Thin sheet covers close the lower corners of a dusty rover's body. Each one's cut end stops just short of a machined block, and this part seals that gap. Coordinates are across from the body's centre plane and up from the ground.
- The sheet is 1 mm thick. Its edge runs from (106.7, 122.5) to (144.9, 174.3). Beyond these points the sheet lies flat on the body's floor, whose top is 122 mm up, and against the side frame.
- That edge stops 1.3 mm from the block's flat flank.
- The flank reaches from 122 to 177 mm up. A side frame bounds it outward, on a line through (146.2, 164.5) and (145.2, 177).
- The cover is screwed down after this part is in place, and its end may sit a millimetre or so out across the flank.
- Dust is fine and abrasive; nothing moves once assembled.
- Twelve a year, with no tooling.

A bare sheet edge can't seal on metal, so it has to sink into something soft. I use foam sheet, glued to the block's flank and cut by laser, which needs no die for twelve pieces.

The foam is 2 mm thick in a 1.3 mm gap, so the edge presses in by 0.7 mm, about a third. That takes up the cut end's unevenness without pushing the cover away.

The outline is a sloping strip that follows the sheet's edge. Along most of the slope it extends at least 4 mm outside the sheet and 5 mm inside, so a cover that sits a millimetre out still lands on foam. At the top it widens to meet the side frame, and it ends level with the top of the block. Its edges at the frame and the floor are cut 0.3 mm past those faces, so that the foam presses against each. Edges that stopped even 0.1 mm short would leave slits past the foam, and fine dust can get through them. The foam is pushed down and outward as it goes on, and the glue holds it there. Corners are rounded to 0.6 mm.

The part in CadQuery (millimetres):

```python
"""Corner gasket."""

import cadquery as cq
from math import atan2, cos, degrees, radians, sin, tan


def sind(angle):
    return sin(radians(angle))


def cosd(angle):
    return cos(radians(angle))


def tand(angle):
    return tan(radians(angle))


WHEEL_R = 81
LEG_LENGTH = 182
LEG_ANGLE = 20
PIVOT_Z = WHEEL_R + LEG_LENGTH * sind(LEG_ANGLE)
BLOCK_TOP = 34
BELLY_Z = 114
FLOOR_Z = 122
FLOOR_HALF = 101
KNEE_Z = 173
SIDE_X = 160
SIDE_LEAN = 4.7
FRAME_T = 12


def side_x(z, depth=0):
    """Half the body's width at height z, at a depth under the side frame's outer face."""
    return SIDE_X - (z - PIVOT_Z) * tand(SIDE_LEAN) - depth / cosd(SIDE_LEAN)


BILGE_TOP = (side_x(KNEE_Z + 0.5, FRAME_T + 0.5), KNEE_Z + 0.5)
BILGE_SLOPE = degrees(atan2(BILGE_TOP[1] - BELLY_Z, BILGE_TOP[0] - FLOOR_HALF))


def bilge_x(z, depth=0):
    return FLOOR_HALF + (z - BELLY_Z) / tand(BILGE_SLOPE) - depth / sind(BILGE_SLOPE)


GASKET_T = 2
GASKET_PRESS = 0.3  # the foam is cut this much past the floor and the side frame, and pressed against them


def make_corner_gasket():
    """On the pivot block's flank, where a corner cover's end presses into it; x and y are the body's x and z."""
    top, foot = PIVOT_Z + BLOCK_TOP, FLOOR_Z - GASKET_PRESS
    wall = [(side_x(z, FRAME_T - GASKET_PRESS), z) for z in (BILGE_TOP[1] - 9, top)]
    return (
        cq.Workplane("XY")
        .polyline([(bilge_x(foot, 6), foot), (bilge_x(foot, -4), foot), *wall, (bilge_x(top, 6), top)])
        .close()
        .extrude(GASKET_T)
        .edges("|Z")
        .fillet(0.6)
    )


result = make_corner_gasket()
```
